A robot's tool stack begins with a piece that joins the standard tool flange to a spool-shaped adapter. The datum is the flange's face and axis; x points at its dowel hole.

- Flange to ISO 9409-1-31.5-4-M5: four M5 threads, 7 mm deep, on a 31.5 mm circle at 45° to x; a 20 H7 recess, 4 mm deep; a 5 H7 dowel hole, 5 mm deep, at (15.75, 0).
- Spool: foot of 62 mm diameter, 12 mm from the flange, with a spigot of 42 mm diameter and 1.5 mm length. Its three M4 screws lie on a 54 mm circle at 95°, 215° and 335°.
- Two 4.3 mm leads with room to twist pass through the middle; the spool's bore is 16 mm.
- The spool covers the flange screws once it is fitted.
- Load: 4 kg centred 140 mm beyond the flange, with quick reversals.
- Make 450 a year.

Two screw patterns must fit in 12 mm, and the inner one disappears under the spool. So the M5 heads have to sink completely. Their 10 mm counterbores go down to 4.5 mm above the flange, and screws 10 mm long then reach 5.5 mm into the 7 mm threads.

The 42 mm recess for the spool's spigot is 2 mm deep. The counterbores reach a radius of 20.75 mm and so just stay within it, and the heads end 0.5 mm below its floor. Outside it, three blind M4 threads take the spool.

A 19.97 mm spigot, 3.5 mm long, centres the plate in the flange. A reamed hole holds a pressed 5 mm dowel, which sets the angle. The 16 mm bore continues the spool's.

The load's moment is 4 × 9.81 × 0.14 = 5.5 N m at rest, or at most about 175 N on one M5 screw, so 6061 is strong enough and light. The plate is turned, and all holes are made from the spool's side in one set-up.

The part in build123d (millimetres):

```python
"""Adapter plate."""

import math
from collections import namedtuple
from functools import cache
from build123d import *

FRONT = (1, 0, 0)
LEFT = (0, 1, 0)
UP = (0, 0, 1)
STOCK = 2
LEAD_IN, SLIP, PRESS = 0.5, 0.03, 0.02  # the chamfer at a seat, what comes off a spigot
PITCH = {2: 0.4, 3: 0.5, 4: 0.7, 5: 0.8, 8: 1.25}
CLEARANCE = {2: 2.4, 3: 3.4, 4: 4.5, 5: 5.5, 8: 9}
THREAD_DEPTH = {3: 6, 4: 7.5, 5: 9}
DRILL_POINT = 140
REAMER_STOP = 0.5
Bolts = namedtuple("Bolts", "circle count size")
DOWEL = (5, 12)
TOOL_BOLTS = Bolts(31.5, 4, 5)
TOOL_RECESS = 20
TOOL_RECESS_DEPTH = 4
SPOOL = ((62, 18), (45, 30), (82, 42))  # diameter and end of each step of the spool, measured from the flange
SPOOL_BORE = 16
SPOOL_SEAT = 4.5
SPOOL_JOINT = 12
SPOOL_BOLTS = Bolts(54, 3, 4)
Bore = namedtuple("Bore", "name spots way top steps fits", defaults=((),))  # steps: (diameter, level of its floor); fits: the H7 diameters
Holes = namedtuple("Holes", "name spots way d top bottom kind pitch", defaults=("drill", 0))  # kind: drill, ream or tap


def on_z(spots):
    return [(u, v, 0) for u, v in spots]


def facing(spot, way, level):
    """The plane at that level which looks along way, with its origin on the line through spot."""
    spot, way = Vector(spot), Vector(way)
    return Plane(spot + way * (level - spot.dot(way)), x_dir=LEFT if abs(way.X) > 0.9 else FRONT, z_dir=way)


def polar(radius, angle, centre=(0, 0)):
    return centre[0] + radius * math.cos(math.radians(angle)), centre[1] + radius * math.sin(math.radians(angle))


def bolt_circle(bolts, plane=Plane.XY):
    """Evenly spaced spots, half a step off the plane's x axis."""
    return [tuple(plane.from_local_coords(polar(bolts.circle / 2, (k + 0.5) * 360 / bolts.count))) for k in range(bolts.count)]


def half_section(points):
    """A face for revolving about z, from (radius, z) points."""
    return Face(Wire.make_polygon([(r, 0, z) for r, z in points]))


def rounds(spots, way, points):
    """One body of revolution on each spot; points are (radius, level)."""
    body = Solid.revolve(half_section(points), 360, Axis.Z)
    return [body.moved(facing(spot, way, 0).location) for spot in spots]


def tapped(name, spots, way, size, top, depth=None, pitch=None):
    return Holes(name, spots, way, size, top, top - (depth or THREAD_DEPTH[size]), "tap", pitch or PITCH[size])


def cleared(name, spots, way, size, top, bottom):
    """Clearance holes through to level bottom."""
    return Holes(name, spots, way, CLEARANCE[size], top, bottom - 0.5)


def pilot_drill(holes):
    """The diameter of the drill, and the level that its full diameter reaches."""
    if holes.kind == "tap":
        return round(holes.d - holes.pitch + 0.01, 1), holes.bottom - 2 * holes.pitch
    return (round(holes.d - 0.2, 1), holes.bottom - REAMER_STOP) if holes.kind == "ream" else (holes.d, holes.bottom)


def point_length(diameter):
    return diameter / 2 / math.tan(math.radians(DRILL_POINT / 2))


def cutter(feature):
    """What a bore or a set of holes takes away."""
    if isinstance(feature, Bore):
        points, mouth = [(0, feature.top + STOCK + 1)], feature.top
        for d, floor in feature.steps:
            lead = LEAD_IN * (d in feature.fits)
            points.append((d / 2 + lead, points[-1][1]))
            if lead:
                points += [(d / 2 + lead, mouth)] * (points[-1][1] > mouth) + [(d / 2, mouth - lead)]
            points.append((d / 2, floor))
            mouth = floor
        return rounds(feature.spots, feature.way, [*points, (0, mouth)])
    drill, end = pilot_drill(feature)
    points = [(0, feature.top + 0.5), (feature.d / 2, feature.top + 0.5), (feature.d / 2, feature.bottom)]
    if drill != feature.d:
        points += [(drill / 2, feature.bottom), (drill / 2, end)]
    return rounds(feature.spots, feature.way, [*points, (0, end - point_length(drill))])


def machine(*features):
    """Cuts bores and holes into the part being built."""
    for feature in features:
        add(cutter(feature), mode=Mode.SUBTRACT)


def stepped(steps, start, inside=False, edge=LEAD_IN):
    """The (radius, z) contour of (diameter, end) steps that begin at start, with each standing corner chamfered."""
    points, sign = [], -1 if inside else 1
    for k, (d, end) in enumerate(steps):
        for z, other, way in ((start, k - 1, 1), (end, k + 1, -1)):
            rise = sign * (d - steps[other][0]) / 2 if 0 <= other < len(steps) else 9
            cut = min(edge, rise / 2, (end - start) / 3)
            points += [(d / 2 - sign * cut, z), (d / 2, z + way * cut)][::way] if cut >= 0.2 else [(d / 2, z)]
        start = end
    return points


Turned = namedtuple("Turned", "start outside inside edge", defaults=((), LEAD_IN))  # (diameter, end) steps along z


def turned(shape):
    """The half section of a turned piece."""
    inner = stepped(shape.inside, shape.start, True, shape.edge) if shape.inside else [(0, shape.start), (0, shape.outside[-1][1])]
    return half_section(stepped(shape.outside, shape.start, edge=shape.edge) + inner[::-1])


Round = namedtuple("Round", "shape work", defaults=((),))


def ring_holes(name, bolts, top, bottom):
    return cleared(name, bolt_circle(bolts), UP, bolts.size, top, bottom)


@cache
def make_round(piece):
    with BuildPart() as part:
        revolve(turned(piece.shape), Axis.Z)
        machine(*piece.work)
    return part.part


def frozen(*work):
    return tuple(feature._replace(spots=tuple(feature.spots)) for feature in work)


TOOL_DOWEL = on_z([(TOOL_BOLTS.circle / 2, 0)])
SPOOL_SCREWS, SPOOL_PILOT = on_z([polar(SPOOL_BOLTS.circle / 2, 95 + k * 360 / SPOOL_BOLTS.count) for k in range(SPOOL_BOLTS.count)]), 42
ADAPTER_PLATE = Round(
    Turned(0.5 - TOOL_RECESS_DEPTH, ((TOOL_RECESS - SLIP, 0), (SPOOL[0][0], SPOOL_JOINT)), ((SPOOL_BORE, SPOOL_JOINT - 2), (SPOOL_PILOT, SPOOL_JOINT))),
    frozen(Bore("counterbores", bolt_circle(TOOL_BOLTS), UP, SPOOL_JOINT - 2, ((10, SPOOL_SEAT),)), ring_holes("tool screws", TOOL_BOLTS, SPOOL_SEAT, 0),
           tapped("spool screws", SPOOL_SCREWS, UP, SPOOL_BOLTS.size, SPOOL_JOINT), Holes("dowel", TOOL_DOWEL, UP, DOWEL[0] - PRESS, SPOOL_JOINT - 2, -0.5, "ream")))

result = make_round(ADAPTER_PLATE)
```
